This hood closes the top and sides of a low warehouse robot, 1,000 a year. Datum: lift axis at the floor; x sideways, y lengthwise; mm.
- Outline at the hem, z 54: flats at x ±385, end arcs of radius 532, corners of 40.
- Table: 720 across, its top at z 272 when down; it must pass freely.
- End covers begin at y ±287 at the hem and ±254 at z 167. Lights fill the corners from y ±141 at z 171 and ±135 at z 200.
- Brackets: M4 at both sides, y ±245, z 62.
- Pegs: four, bonded inside the crown at (±241, ±319) in a jig that centres in the opening. They stand in rubber grommets in the gear guard below, keep the gap round the table even and bear a blow on a stop button.
- Emergency stops, 22 mm with 32 mm heads, at (248, -365) and diagonally opposite. Push buttons, 16 mm, at (179, -404) and opposite. All sit square to the surface.
- Antennas reach z 221 near (-36, -431).
- It comes off for service, and is knocked but never stood on.

A shell over a metre long, at 1,000 a year, suits vacuum forming: the tool is one-sided, and 3 mm ABS takes knocks and paint. The full hood has about 1.24 m² of skin over a plan of 0.74 m², so the sheet starts at 5 mm to leave 3 mm on average. Forming needs draft, so the sides lean in by 1.2° up to z 171 and more above.

From z 200, the crown rises to z 267 round the table. The router cuts an opening of 724 mm, which leaves 2 mm all round. At the nose is a shallow scoop between two ridges.

The sheet is formed as a full hood, then both ends are trimmed away below z 201. Two side skirts remain. Their slanted edges keep a gap of 1 to 2 mm to end covers and lights.

Each stop button sits in a well 3 mm deep, with walls that slope at 30° so the form releases. Holes are 22.3 and 16.2 mm, drilled in a jig square to the crown. At the hem, four 5.5 mm holes give the M4 screws some play, for a formed part varies.

The part in CadQuery (millimetres):

```python
"""Top cover."""

import math
import cadquery as cq

CLEAR = {3: 3.4, 4: 4.5, 5: 5.5, 6: 6.6, 8: 9, 10: 11}  # clearance holes, ISO 273
ENDS = [cq.Location((0, 0, 0), (0, 0, 1), turn) for turn in (0, 180)]  # rear and right are front and left, turned half round


def polar(radius, degrees):
    return radius * math.cos(math.radians(degrees)), radius * math.sin(math.radians(degrees))


END_R, HALF_W, CORNER_R = 532, 385, 40  # the plan is a circle about the lift axis, with two flats
HEM_Z, CREASE_Z, BROW_Z, CROWN_Z = 54, 171, 200, 267  # lower edge, bottom and top of the lights, rim round the turntable
WALL, SEAM = 3, 1  # formed wall, and the gap between covers
HEM = (HEM_Z, END_R, HALF_W, CORNER_R)  # rows: height, end radius, half width, corner radius
CREASE = (CREASE_Z, 529.5, 382.5, CORNER_R)  # 1.2 degrees of draft
BROW = (BROW_Z, 517, 380, 45)
RIM_R, OPENING_R = 368, 362
CROWN = [(BROW[1], BROW_Z, 75, 0, 0), (505, 208, 76, 1.5, 0.8), (493, 215, 77, 3, 2), (481, 221.5, 78, 4.5, 3.5), (462, 231, 81, 6, 9.5), (443, 240, 84, 7, 14.5),
         (424, 248, 88, 7.5, 17), (405, 255.3, 95, 7.5, 16.5), (390, 260.5, 107, 6, 12.5), (378, 264.2, 125, 3.2, 6.5), (RIM_R, CROWN_Z, 145, 0, 0)]
SCOOP_CREASE = 3  # the row at which the scoop's floor breaks
SKIRT_FOOT_Y, SKIRT_TOP_Y = 286, 252  # the slanted seam between skirt and end panel
TAIL_LOW_Y, TAIL_TOP_Y = 139, 133  # the skirt's slanted edge beside a light
STOP_AT, STOP_WELL, STOP_SINK, STOP_HOLE = (248, -365), 32, 3, 22.3  # IEC 60947-5-1 22 mm cut-out
BUTTON_AT, BUTTON_HOLE = (179, -404), 16.2
HEM_SCREW_Z = 62
SKIRT_SCREW_Y = 245


def plan(radius, half, corner):
    """Centre of the corner arc, and the angle at which that arc meets the end."""
    x = half - corner
    y = math.sqrt((radius - corner) ** 2 - x * x)
    return x, y, math.degrees(math.atan2(y, x))


def row_at(z, wall=0):
    """The row of the upright skin at height z, or of the face that lies wall inside it."""
    low, high = (HEM, CREASE) if z <= CREASE_Z else (CREASE, BROW)
    slopes = [(b - a) / (high[0] - low[0]) for a, b in zip(low[1:], high[1:])]
    return (z, *(a + slope * (z - low[0]) - wall * math.hypot(1, slope) for a, slope in zip(low[1:], slopes)))


def reach(angle, radius, half, corner):
    """Distance from the lift axis to a plan outline, in the direction angle."""
    x, y, turn = plan(radius, half, corner)
    c, s = map(abs, polar(1, angle))
    if s * half <= c * y:
        return half / c
    along = x * c + y * s
    return radius if s * x >= c * y else along + math.sqrt(along ** 2 - x * x - y * y + corner ** 2)


def crown_point(row, part, share, nose=False, brow=BROW):
    """A point of the crown's first quarter. Its parts are the side, the corner, the shoulder and the scoop, which only the nose has."""
    radius, z, width, rise, depth = CROWN[row]
    x, y, turn = plan(*brow[1:])
    side, ridge = math.degrees(math.atan2(y, brow[2])), math.degrees(math.acos(width / radius))
    start, end = ((-side, side), (side, turn), (turn, ridge), (ridge, 180 - ridge))[part]
    angle = start + share * (end - start)
    blend = (radius - RIM_R) / (BROW[1] - RIM_R)
    relief = (0, 0, rise * share ** 8, rise - depth * (1 - abs(2 * share - 1) ** 3))[part]
    return cq.Vector(*polar(RIM_R + blend * (reach(angle, *brow[1:]) - RIM_R), angle), z + nose * relief)


def crown_normal(row, part, share, nose):
    points = [crown_point(k, part, share, nose) for k in range(row - 1, min(row + 2, len(CROWN)))]
    across = crown_point(row, part, share + 0.001, nose) - crown_point(row, part, share - 0.001, nose)
    return across.cross(sum(((b - a).normalized() for a, b in zip(points, points[1:])), cq.Vector(0, 0, 0))).normalized()


def all_round(point):
    """A closed wire of twelve edges from point(part, share, nose) on the first quarter."""
    flipped = lambda points: [cq.Vector(-p.x, p.y, p.z) for p in reversed(points)]
    edges = []
    for way in (1, -1):
        side, corner, shoulder, scoop = ([point(part, k / 12, way < 0) for k in range(13)] for part in range(4))
        side = [cq.Vector(p.x, -p.y, p.z) for p in side[:6:-1]] + side[6:]
        for points in (side, corner, shoulder, scoop[:7] + flipped(scoop[:6]), flipped(shoulder), flipped(corner)):
            edges.append(cq.Edge.makeSpline([cq.Vector(way * p.x, way * p.y, p.z) for p in points], parameters=list(range(13))))
    return cq.Wire.assembleEdges(edges)


def skirt_wire(z, wall):
    row = list(row_at(z, wall))
    if z == BROW_Z:  # at the ends the wall already leans with the crown
        row[1] = BROW[1] - wall * math.hypot(1, (BROW[1] - CROWN[1][0]) / (CROWN[1][1] - BROW_Z))
    return all_round(lambda part, share, nose: crown_point(0, part, share, brow=row) + cq.Vector(0, 0, z - BROW_Z))


def crown_wire(row, wall):
    """One row of the crown all round, or of the face that lies wall inside it."""
    def point(part, share, nose):
        other = (part + 1, 0) if share == 1 and part < 3 else (part - 1, 1) if share == 0 and part else (part, share)
        first, second = crown_normal(row, part, share, nose), crown_normal(row, *other, nose)
        if row == len(CROWN) - 1:
            first, second = (first + second).normalized(), cq.Vector(0, 0, 1)
        return crown_point(row, part, share, nose) - (first + second) * (wall / (1 + first.dot(second)))

    return all_round(point) if row else skirt_wire(BROW_Z, wall)


def band(wires, ruled=False):
    """The skin through a row of wires, without the flat ends of the loft."""
    return [face for face in cq.Solid.makeLoft(wires, ruled).Faces() if face.geomType() != "PLANE"]


def hood(wall, bottom):
    """The whole skin as a solid, from bottom up to the turntable's rim."""
    wires = [crown_wire(row, wall) for row in range(len(CROWN))]
    upright = [skirt_wire(z, wall) for z in (bottom, CREASE_Z)] + wires[:1]
    ends = [cq.Face.makeFromWires(upright[0]), cq.Face.makeFromWires(wires[-1])]
    sides = band(upright, ruled=True) + band(wires[:SCOOP_CREASE + 1]) + band(wires[SCOOP_CREASE:])
    return cq.Solid.makeSolid(cq.Shell.makeShell(ends + sides))


skin = hood(0, HEM_Z)


def seat(at, sink):
    """Where a button sits, square to the crown."""
    above = cq.Vector(*at, 2 * CROWN_Z)
    inside = cq.Edge.makeLine(cq.Vector(*at, CREASE_Z), above).intersect(skin)
    point = max((vertex.Center() for vertex in inside.Vertices()), key=lambda p: p.z)
    normal = skin.facesIntersectedByLine(above, cq.Vector(0, 0, 1))[0].normalAt(point)
    return cq.Plane(point - normal * sink, cq.Vector(0, 0, 1).cross(normal), normal).location


def well(wall):
    """A stop button's well, or its back, with walls that rise at 30 degrees."""
    floor = STOP_WELL / 2 + wall * math.tan(math.radians(15))
    cup = cq.Workplane(obj=cq.Solid.makeCone(floor, floor + 8 / math.tan(math.radians(30)), 8))
    return cup.faces("<Z").edges().fillet(6 + wall).val()


def with_wells(body, wall):
    place = seat(STOP_AT, STOP_SINK + wall)
    return cq.Workplane(obj=body.cut(*[well(wall).moved(end * place) for end in ENDS]))


SKIRT_TRIM = [(SKIRT_FOOT_Y, HEM_Z), (SKIRT_TOP_Y, CREASE_Z - SEAM), (TAIL_LOW_Y, CREASE_Z - SEAM), (TAIL_TOP_Y, BROW_Z + SEAM)]

outer, inner = with_wells(skin, 0), with_wells(hood(WALL, HEM_Z - 1), WALL)
opening = cq.Workplane("XY", origin=(0, 0, BROW_Z)).circle(OPENING_R).extrude(CROWN_Z)

# both ends are trimmed away under the brow, which leaves the skirts
trim = (
    cq.Workplane("YZ")
    .polyline([(SKIRT_FOOT_Y, 0), (2 * END_R, 0), (2 * END_R, BROW_Z + SEAM), *SKIRT_TRIM[::-1]])
    .close()
    .extrude(END_R, both=True)
    .mirror("XZ", union=True)
)
screws = (
    cq.Workplane("YZ")
    .pushPoints([(SKIRT_SCREW_Y, HEM_SCREW_Z), (-SKIRT_SCREW_Y, HEM_SCREW_Z)])
    .circle(CLEAR[5] / 2)
    .extrude(END_R, both=True)
)

cover = outer.cut(inner).cut(opening).cut(trim).cut(screws)
for at, sink, hole in ((STOP_AT, STOP_SINK, STOP_HOLE), (BUTTON_AT, 0, BUTTON_HOLE)):
    place = seat(at, sink)
    for end in ENDS:
        cover = cover.cut(cq.Workplane(cq.Plane(end * place)).circle(hole / 2).extrude(2 * WALL, both=True))

result = cover
```
